- A band inside an aircraft's nose, under the joint between the removable nose cap and the body. Cap and upper cover are screwed to it.
- Datum: the joint. The body is 480 mm wide and 518 mm high there, and narrows forward. Its surface is supplied.
- The cap's wall is 4 mm. Behind the joint, skin and packing also reach 4 mm deep.
- Screws are M4: ten all round, 11 mm ahead of the joint, and five across the top, 11 mm behind it. They are undone often.
- A bulkhead stands 28 mm behind the joint.
- Air load on the cap: about 0.2 kN at 150 km/h.
- Outdoors, -30 to +40 °C, with rain on the joint.
- One on each aircraft, twelve a year.

The ring must follow a doubly curved surface closely, but it carries little: 0.2 kN over ten screws is 20 N each. I form it from polycarbonate sheet in a single hollow mould, then trim and drill it. The mould must shape the outside, which meets the cap: over a plug, the sheet's own variation of about 5%, or 0.25 mm, would already exceed the 0.15 mm of room there. Twelve a year would not pay for an injection tool. Because the nose narrows forward, the mould lifts off the formed ring that way.

Its outside lies 4.15 mm under the body's surface, which leaves 0.15 mm under the cap and for glue behind it. It reaches 22 mm to each side of the joint. So every screw sits 11 mm from an edge, measured along the aircraft at the body's surface, and the rear edge stops 6 mm short of the bulkhead. The holes stand square to that surface, which slopes by 33° at the top. There the middle of the rear hole comes to 7.2 mm from the edge at the ring's inside; with a 5.6 mm hole, 4.4 mm of plastic is left, which is enough for so small a load.

Threads cut in plastic would wear with frequent opening, so the fifteen holes take brass M4 inserts, set with heat. The holes are 5.6 mm wide, to suit the usual M4 insert: at 5 mm they would be 0.6 mm too small, and the plastic that the insert displaces would well up round it and into its thread. The wall is 5 mm because the inserts are that long.

The part in FreeCAD (millimetres):

```python
"""Nose ring. x runs aft from the nose's tip, y to the right, z up from the ground; the joint lies at x = 420."""

import math
import FreeCAD as App
import Part
from FreeCAD import Vector

UP = 1
DOWN = -1
DRAFT = 2.0  # of every shell at its seam
FUSELAGE = [(0, 0, 790, 790, 2.0, 2.0), (25, 52, 740, 852, 2.0, 2.0), (150, 135, 692, 980, 2.0, 2.1), (420, 240, 662, 1180, 2.0, 2.2),
            (800, 335, 671, 1395, 2.0, 2.2), (1200, 400, 710, 1555, 2.1, 2.2), (1620, 438, 745, 1662, 2.3, 2.2), (2100, 450, 765, 1692, 2.4, 2.2),
            (2700, 430, 765, 1620, 2.3, 2.2), (3300, 392, 725, 1490, 2.2, 2.2), (4010, 348, 635, 1325, 2.1, 2.2), (4700, 315, 545, 1210, 2.1, 2.2),
            (5500, 296, 520, 1152, 2.1, 2.2), (6300, 285, 548, 1152, 2.2, 2.2), (7100, 255, 622, 1178, 2.3, 2.1), (7900, 178, 838, 1198, 2.4, 2.0),
            (8400, 105, 1030, 1212, 2.4, 2.0), (8700, 50, 1158, 1226, 2.2, 2.0), (8805, 20, 1208, 1232, 2.0, 2.0)]
JOINTS = (420, 1620, 4010, 6304, 8470)  # ends of the radome and of the four sections
SEAM = [(0, 790), (420, 915), (1620, 1130), (4010, 990), (6304, 860), (8700, 1196), (8805, 1220)]  # the widest line
SEAM_BLEND = 120
RADOME_WALL = 4
LAP, LAP_WALL, INSERT = 22, 5, 5.6  # lap rings reach so far to each side of a joint; their wall; the hole for a heat-set M4 insert


def sin(a): return math.sin(math.radians(a))


def cos(a): return math.cos(math.radians(a))


def tan(a): return math.tan(math.radians(a))


def steps(a, b, n): return [a + (b - a) * k / (n - 1) for k in range(n)]


def fair(xs, ys):
    """The batten through these points: a natural cubic spline."""
    h = [b - a for a, b in zip(xs, xs[1:])]
    rate = [(b - a) / d for a, b, d in zip(ys, ys[1:], h)]
    lead, bend = [0.0], [0.0]
    for k in range(1, len(h)):
        pivot = 2 * (h[k - 1] + h[k]) - h[k - 1] * lead[-1]
        lead.append(h[k] / pivot)
        bend.append((6 * (rate[k] - rate[k - 1]) - h[k - 1] * bend[-1]) / pivot)
    bend.append(0.0)
    for k in range(len(h) - 1, 0, -1):
        bend[k] -= lead[k] * bend[k + 1]

    def value(x):
        k = min(max(sum(v <= x for v in xs) - 1, 0), len(h) - 1)
        t = (x - xs[k]) / h[k]
        return ys[k] + t * h[k] * rate[k] - h[k] ** 2 * t * (1 - t) * ((2 - t) * bend[k] + (1 + t) * bend[k + 1]) / 6
    return value


def kinked(points, blend):
    """Straight lines through these points, their corners rounded over blend to each side."""
    rates = [(b[1] - a[1]) / (b[0] - a[0]) for a, b in zip(points, points[1:])]
    ramp = lambda d: max(d, 0) if abs(d) >= blend else (d + blend) ** 2 / (4 * blend)
    return lambda x: points[0][1] + rates[0] * (x - points[0][0]) + sum((q - p) * ramp(x - c[0]) for p, q, c in zip(rates, rates[1:], points[1:]))


def spline(points, ways):
    """The cubic spline through these points, one unit of its parameter apart, with these derivatives at its ends."""
    spans = len(points) - 1
    rows = [(1 / 4, 7 / 12, 1 / 6)] + [(1 / 6, 2 / 3, 1 / 6)] * (spans - 3) + [(1 / 6, 7 / 12, 1 / 4)]
    poles = [points[0], points[0] + ways[0] * (1 / 3), *points[1:-1], points[-1] - ways[1] * (1 / 3), points[-1]]
    for _ in range(50):
        for k, (a, b, c) in enumerate(rows, 2):
            poles[k] = (points[k - 1] - poles[k - 1] * a - poles[k + 1] * c) * (1 / b)
    curve = Part.BSplineCurve()
    curve.buildFromPolesMultsKnots(poles, [4] + [1] * (spans - 1) + [4], [float(k) for k in range(spans + 1)], False, 3)
    return curve.toShape()


class Surface:
    """A mould surface. point(s, u) lies in the section at x = s, u = 0 to 1 across it; pull is the way that its shell is lifted off."""

    def __init__(self, point, pull):
        self.point, self.pull = point, Vector(*pull)

    def at(self, s, u):
        edge = min(max(u, 0), 1)
        if u == edge:
            return Vector(*self.point(s, u))
        step = math.copysign(1e-4, u - edge)
        rim = Vector(*self.point(s, edge))
        return rim + (rim - Vector(*self.point(s, edge - step))) * ((u - edge) / step)

    def normal(self, s, u):
        across = lambda v: (self.at(s + 0.01, v) - self.at(s - 0.01, v)).cross(self.at(s, v + 1e-4) - self.at(s, v - 1e-4)).normalize()
        return across(u) * math.copysign(1, across(0.5).dot(self.pull))

    def inset(self, s, u, depth):
        """The point that lies depth under the surface, in the section at s."""
        start, point = s, self.at(s, u)
        for _ in range(4 if depth else 0):
            point = self.at(start, u) - self.normal(start, u) * depth
            start += s - point.x
        return Vector(s, point.y, point.z)


class Pod:
    """A streamlined body along x, as an upper and a lower surface that meet at its widest line."""

    def __init__(self, rows, seam, start):
        self.stretch = lambda x: math.sqrt(max(x - start, 0))
        self.start, self.seam = start, seam
        self.sizes = [fair([self.stretch(r[0]) for r in rows], [r[k] for r in rows]) for k in range(1, 6)]
        self.half = {side: Surface(lambda x, u, side=side: self.point(side, x, u), (0, 0, side)) for side in (UP, DOWN)}

    def point(self, side, x, u):
        width, belly, back, above, below = (size(self.stretch(x)) for size in self.sizes)
        mid, n = self.seam(x), above if side == UP else below
        rise = (back if side == UP else belly) - mid
        c, s = cos(180 * u), abs(sin(180 * u))
        r = (abs(c) ** n + s ** n) ** (-1 / n)
        y = (width - tan(DRAFT) * abs(rise) * r * s) * r * c
        return x, y, mid + rise * r * s

    def closed(self, stations, depth=0):
        """The whole body through these stations."""
        wires = []
        for x in stations:
            rims = [Vector(x, self.half[UP].inset(x, u, depth).y, self.seam(x)) for u in (0, 1)]
            edges = []
            for half in self.half.values():
                points = [rims[0], *(half.inset(x, u, depth) for u in steps(0, 1, 17)[1:-1]), rims[1]]
                ways = [(half.inset(x, u + 1e-3, depth) - half.inset(x, u - 1e-3, depth)) * (500 / 16) for u in (0, 1)]
                edges.append(spline(points, ways))
            wires.append(Part.Wire(edges))
        return Part.makeLoft(wires, True, False, False, 8)

    def stations(self, x0, x1, count):
        return [self.start + v * v for v in steps(self.stretch(x0), self.stretch(x1), count)]


HULL = Pod(FUSELAGE, kinked(SEAM, SEAM_BLEND), 0)


def on_skin(pod, x, side, u):
    """A point of a pod's outside, and the way out there."""
    return pod.half[side].at(x, u), pod.half[side].normal(x, u)


def radome_spots(): return [on_skin(HULL, JOINTS[0] - 11, side, u) for side in (UP, DOWN) for u in steps(0.1, 0.9, 5)]


def cover_end_spots(): return [on_skin(HULL, JOINTS[0] + 11, UP, u) for u in steps(0.1, 0.9, 5)]


pod = HULL
x = JOINTS[0]
under = RADOME_WALL + 0.15
spots = radome_spots() + cover_end_spots()

outer = pod.closed(pod.stations(x - LAP, x + LAP, 6), under)
room = pod.closed(pod.stations(x - LAP - 6, x + LAP + 40, 6), under + LAP_WALL)
holes = [Part.makeCylinder(INSERT / 2, LAP_WALL + 2, p - n * (under - 1), -n) for p, n in spots]

result = outer.cut(room).cut(holes)
Part.show(result)
```
